A toothed-belt pulley has to sit well out on a servo motor's shaft, and something must hold it there. Please design that piece; 300 a year.

From the motor's flange: the shaft's shoulder is at 4 mm, where the diameter drops from 25 to 19. The pulley's hub, 50 across, must start at 24.5 mm. A 6 mm key lies in the shaft from about 14 to 52 mm, and also drives the pulley. The motor's own pilot stands up to 3 mm from the flange and is 95 across. An M6 screw in the shaft's end pulls the pulley toward the shoulder with about 10 kN. The shaft turns at up to 5000 rpm under a dry, closed cover.

This is a plain ring in compression: 24.5 − 4 = 20.5 mm long, turned from C45. The bore is 19.1, for an easy slide over the 19 mm shaft. The key starts before the pulley does, so a 6 mm keyway runs through the full length.

At the shoulder only the step from 19 to 25 bears, some 160 mm² after chamfer and keyway. Under 10 kN that is about 60 N/mm², far below what C45 stands. The outside is 34, larger than the shoulder, to give the pulley's hub a broader seat; it can be, because the motor's pilot ends 1 mm short. The turned edges have 0.5 mm chamfers.

The part in CadQuery (millimetres):

```python
"""Pulley spacer. z = 0 is the end at the pulley's hub, 24.5 from the motor's flange; z points toward the motor."""

import cadquery as cq

SLIP = 0.1
KEY = {19: (6, 2.8), 20: (6, 2.8), 22: (6, 2.8), 35: (10, 3.3)}  # DIN 6885: width, depth in the hub

WRIST_MOTOR_PILOT_LENGTH = 3
WRIST_MOTOR_SHAFT = 19
WRIST_MOTOR_SHAFT_LENGTH = 55
WRIST_MOTOR_SHOULDER = WRIST_MOTOR_PILOT_LENGTH + 1  # where the journal ends
MOTOR_5_Y = 120
BELT_WIDTH = 20
BELT_Y = 159


def keyway(d, low, high):
    width, depth = KEY[d]
    return (
        cq.Workplane("XY", origin=(0, 0, low))
        .box(d / 2 + depth, width, high - low, centered=(False, True, False))
    )


PULLEY_FACE = BELT_WIDTH + 2
PULLEY_FLANGE = 1.5
SMALL_PULLEY_DEPTH = BELT_Y + PULLEY_FACE + PULLEY_FLANGE - MOTOR_5_Y
SMALL_PULLEY_HUB = (50, 38)

bore = (WRIST_MOTOR_SHAFT + SLIP) / 2
length = SMALL_PULLEY_DEPTH - SMALL_PULLEY_HUB[1] - WRIST_MOTOR_SHOULDER

result = (
    cq.Workplane("XY")
    .circle(17)
    .circle(bore)
    .extrude(length)
    .edges("%CIRCLE")
    .chamfer(0.5)
    .cut(keyway(WRIST_MOTOR_SHAFT, 0, WRIST_MOTOR_SHAFT_LENGTH))
)
```
